- Part of a compound gear in a servo: it carries one wheel and drives the next.
- Datum: a plastic thrust face, z = 0, on the axis of a fixed, hardened pin of Ø1.5 mm on which the gear spins.
- Carried wheel: brass, bore 2.4 mm, 1.0 mm thick, underside at z 0.1. It must not turn on this part or rub on the thrust face.
- Driven wheel: brass, 36 teeth, module 0.3, 20°, profile shift −0.4, from z 1.45 to 2.65, axis 6.9 mm away.
- Another gear on the same pin begins at z 2.85 and turns at its own speed.
- Torque at motor stall: 6.5 N mm. Speed: up to about 4,100 rpm. Greased.
- Quantity: 200,000 a year.

A hob needs room to run out, so the teeth can't be cut against a wheel in one piece. This part is therefore a toothed length above a plain seat, and the wheel is pressed on afterwards.

- Teeth: 2 × 6.9 / 0.3 − 36 = 10, shifted out by 0.4 to limit undercut. They are 1.7 mm long and cover the 1.2 mm wheel at both ends.
- Seat: Ø2.43 mm, 0.03 mm over the wheel's bore. It lies just inside the 2.49 mm tooth root, so the hob clears it and the tooth ends stop the wheel.
- The seat is 1.05 mm long and stands 0.05 mm out under the wheel, so steel runs on the thrust face and the wheel doesn't rub.
- Bore: 1.55 mm, 0.05 mm loose on the pin.

Ten teeth wear faster than the wheel's 36, so they are steel: free-cutting for turning and hobbing, then case-hardened, with the seat ground.

The model, in CadQuery:

```python
"""First pinion. Its z = 0 is the lower end of the teeth, 1.1 mm above the brief's thrust face."""

import math
import cadquery as cq

MODULE = 0.3
MESH_1, MESH_2, MESH_3, MESH_4 = (MODULE, 9, 42, 1), (MODULE, 10, 36, 1.2), (MODULE, 10, 36, 1.6), (MODULE, 10, 43, 2.5)
SHIFT, BACKLASH, PRESSURE_ANGLE = 0.4, 0.02, 20  # pinions are shifted out, wheels in
FILM = 0.05
PINION_1_FACE, PINION_2_FACE, PINION_3_FACE = 1.7, 2.1, 2.9
SPACER_L = 0.15  # pinion 3's seat stands out under its wheel and keeps it off the tooth ends of pinion 1
WHEEL_BORE, PRESS = 2.4, 0.03  # the pinions' seats are this much over the bore
LEAD_IN = 0.1
LONG_PIN_D = 1.5
SHORT_PIN_D = 1.2
PIN_PLAY = 0.05


def gear_outline(module, teeth, shift):
    """Involute teeth, the first one on +x."""
    alpha = math.radians(PRESSURE_ANGLE)
    pitch = module * teeth / 2
    base, outer, inner = pitch * math.cos(alpha), pitch + module * (1 + shift), pitch - module * (1.25 - shift)
    involute = lambda a: math.tan(a) - a
    at_base = (module * (math.pi / 2 + 2 * shift * math.tan(alpha)) - BACKLASH) / (2 * pitch) + involute(alpha)
    half = lambda r: at_base - involute(math.acos(min(base / r, 1)))
    point = lambda r, a: (r * math.cos(a), r * math.sin(a))
    start = max(base, inner)
    middle = (start + outer) / 2
    step = 2 * math.pi / teeth
    outline = cq.Workplane("XY").moveTo(*point(inner, -half(start)))
    for k in range(teeth):
        a = k * step
        if inner < base:
            outline = outline.lineTo(*point(base, a - at_base))
        outline = (
            outline
            .threePointArc(point(middle, a - half(middle)), point(outer, a - half(outer)))
            .threePointArc(point(outer, a), point(outer, a + half(outer)))
            .threePointArc(point(middle, a + half(middle)), point(start, a + half(start)))
        )
        if inner < base:
            outline = outline.lineTo(*point(inner, a + at_base))
        outline = outline.threePointArc(point(inner, a + step / 2), point(inner, a + step - half(start)))
    return outline.close()


def pinion(mesh, face, pin, seat_length):
    """Teeth above z = 0, the seat for the wheel below."""
    return (
        cq.Workplane("XY")
        .circle((WHEEL_BORE + PRESS) / 2)
        .extrude(-seat_length)
        .faces("<Z")
        .edges()
        .chamfer(LEAD_IN)
        .union(gear_outline(mesh[0], mesh[1], SHIFT).extrude(face))
        .faces(">Z")
        .workplane(origin=(0, 0, 0))
        .hole(pin + PIN_PLAY)
    )


PINIONS = {
    1: (MESH_2, PINION_1_FACE, LONG_PIN_D, MESH_1[3] + FILM),
    2: (MESH_3, PINION_2_FACE, SHORT_PIN_D, MESH_2[3] + FILM),
    3: (MESH_4, PINION_3_FACE, LONG_PIN_D, MESH_3[3] + SPACER_L),
}

result = pinion(*PINIONS[1])
```
